- Large spur gear in the wheel drive of a small robot built on an 8 mm construction-kit grid.
- Datum: its own axis, and the middle of the 8 mm lane between its neighbours.
- Meshes at 24 mm with an 8-tooth pinion, module 1, 20 degrees, tip radius 5 mm. In one position it also meshes at 32 mm with a 24-tooth gear, tip radius 12.9 mm.
- Sits on a cross axle, 4.6 mm over ribs 1.8 mm thick, and is pushed on by hand.
- Another gear of this diameter overlaps it in the next lane, 8 mm away. A 4.6 mm axle passes 24 mm from its axis.
- Students must be able to pin kit pieces to it: 4.9 mm holes on the 8 mm grid, the nearest 4 mm off centre each way.
- Tooth force: 12.5 N with the motor stalled. Greased, indoors.
- Four a year.

With module 1 and a centre distance of 24 mm, an 8-tooth mate leaves 40 teeth for this gear. Four pieces don't pay for a mould or a hob, so it is sintered in PA12. On a face 3.8 mm wide the tooth stress is about 12.5 / (3.8 x 0.39) = 8 MPa, which nylon carries.

The tips are cut short at 20.7 mm radius, which keeps 1 mm from the passing axle. Since the toothed rim is only 3.8 mm wide, the gear in the next lane clears the rim by 4.2 mm and the hub by 2.2 mm. The hub is 7.8 mm long and fills the lane, so it also spaces the gear along its axle.

Inside the teeth I leave a 1.4 mm rim and a 1.4 mm web. Twelve pin holes fit within the rim, each in a 6.6 mm boss. The cross hole grips the axle's tips by 0.08 mm, and tooth backlash is 0.3 mm.

CAD program (build123d, mm):

```python
"""Gear 40."""

import math
from functools import cache
from build123d import *

PITCH = 8
PLAY = 0.2  # a body is this much smaller than its cells
WIDTH = PITCH - PLAY
GRIP = 0.08  # interference of studs and axles
SNUG = 0.04  # interference of snapped pins and contacts, play on an axle's flanks and a motor's shaft
HOLE_D = 4.9
AXLE_D = 4.6
AXLE_RIB = 1.8
BUSH_WAIST = 6.6
PRESSURE_ANGLE, BACKLASH = 20, 0.3  # gears of module 1
GEAR_W, GEAR_WEB, GEAR_RIM = 3.8, 1.4, 1.4
GEAR_RADII = {8: (3, 5), 16: (6.6, 9.2), 24: (10.8, 12.9), 40: (18.8, 20.7)}  # root and tip, by teeth
PINION_ROOT_R, PINION_GRIP = 2.8, 0.03  # its bore is under the shaft by this share
PINION_TIP_R = 5.3
GEAR_VENT_D = 1.4
SHAFT_FLAT = 0.15
BASE = (Align.CENTER, Align.CENTER, Align.MIN)


def row(count, step=PITCH):
    return [(i - (count - 1) / 2) * step for i in range(count)]


def grid(along, across, step=PITCH):
    return [(x, y) for x in row(along, step) for y in row(across, step)]


def polar(r, angle):
    return r * math.cos(angle), r * math.sin(angle)


@cache
def cross_hole():
    """Section of the hole that grips a cross axle on the tips of its ribs."""
    with BuildSketch() as section:
        Rectangle(HOLE_D, AXLE_RIB + SNUG)
        Rectangle(AXLE_RIB + SNUG, HOLE_D)
        Circle((AXLE_D - GRIP) / 2, mode=Mode.INTERSECT)
    return section.sketch


@cache
def tooth_ring(teeth, root_r, tip_r, shift=0):
    """Involute teeth with one on +X; under the base circle the flank runs in radially."""
    pitch_r, step = teeth / 2, 2 * math.pi / teeth
    thickness = (math.pi - BACKLASH) / 2 + 2 * shift * math.tan(math.radians(PRESSURE_ANGLE))
    base_r = pitch_r * math.cos(math.radians(PRESSURE_ANGLE))
    start_r = max(base_r, root_r)

    def involute(r):
        angle = math.acos(base_r / r)
        return math.tan(angle) - angle

    def half(r):
        return thickness / teeth + involute(pitch_r) - involute(r)

    radii = (start_r, (start_r + tip_r) / 2, tip_r)
    with BuildSketch() as section:
        with BuildLine():
            for k in range(teeth):
                up = [polar(r, k * step - half(r)) for r in radii]
                down = [polar(r, k * step + half(r)) for r in reversed(radii)]
                left, right = k * step + half(start_r), (k + 1) * step - half(start_r)
                root = [polar(root_r, left), polar(root_r, right)]
                ThreePointArc(*up)
                Line(up[-1], down[0])
                ThreePointArc(*down)
                Polyline(*([down[-1], *root, polar(start_r, right)] if start_r > root_r else root))
        make_face()
    return section.sketch


@cache
def gear(teeth, shaft=0, shift=0):
    """A spur gear about Z: toothed rim, thin web, hub, and pin holes on the grid. A pinion fits a motor's flatted shaft."""
    root_r, tip_r = GEAR_RADII[teeth]
    root_r, tip_r = PINION_ROOT_R if shaft else root_r, PINION_TIP_R if shift else tip_r
    holes = [at for at in grid(4, 4) if math.hypot(*at) + BUSH_WAIST / 2 < root_r - GEAR_RIM]
    with BuildPart() as part:
        extrude(tooth_ring(teeth, root_r, tip_r, shift), amount=GEAR_W / 2, both=True)
        if teeth > 8:
            with Locations((0, 0, GEAR_WEB / 2), Location((0, 0, -GEAR_WEB / 2), (180, 0, 0))):
                Cylinder(root_r - GEAR_RIM, GEAR_W, align=BASE, mode=Mode.SUBTRACT)
        Cylinder(min(BUSH_WAIST / 2, root_r - 0.02), WIDTH)
        for at in holes:
            with Locations(at):
                Cylinder(BUSH_WAIST / 2, WIDTH if math.hypot(*at) < PITCH else GEAR_W)
        if holes:
            with Locations(holes):
                Hole(HOLE_D / 2)
        elif teeth > 8:
            with PolarLocations((BUSH_WAIST / 2 + root_r - GEAR_RIM) / 2, 4, 45):
                Hole(GEAR_VENT_D / 2)
        extrude(flatted(shaft * (1 - PINION_GRIP)) if shaft else cross_hole(), amount=WIDTH, both=True, mode=Mode.SUBTRACT)
    return part.part


@cache
def flatted(d):
    """Section of a motor shaft with its flat toward +X."""
    with BuildSketch() as section:
        Circle(d / 2)
        with Locations((d - d * SHAFT_FLAT, 0)):
            Rectangle(d, d, mode=Mode.SUBTRACT)
    return section.sketch


result = gear(40)
```
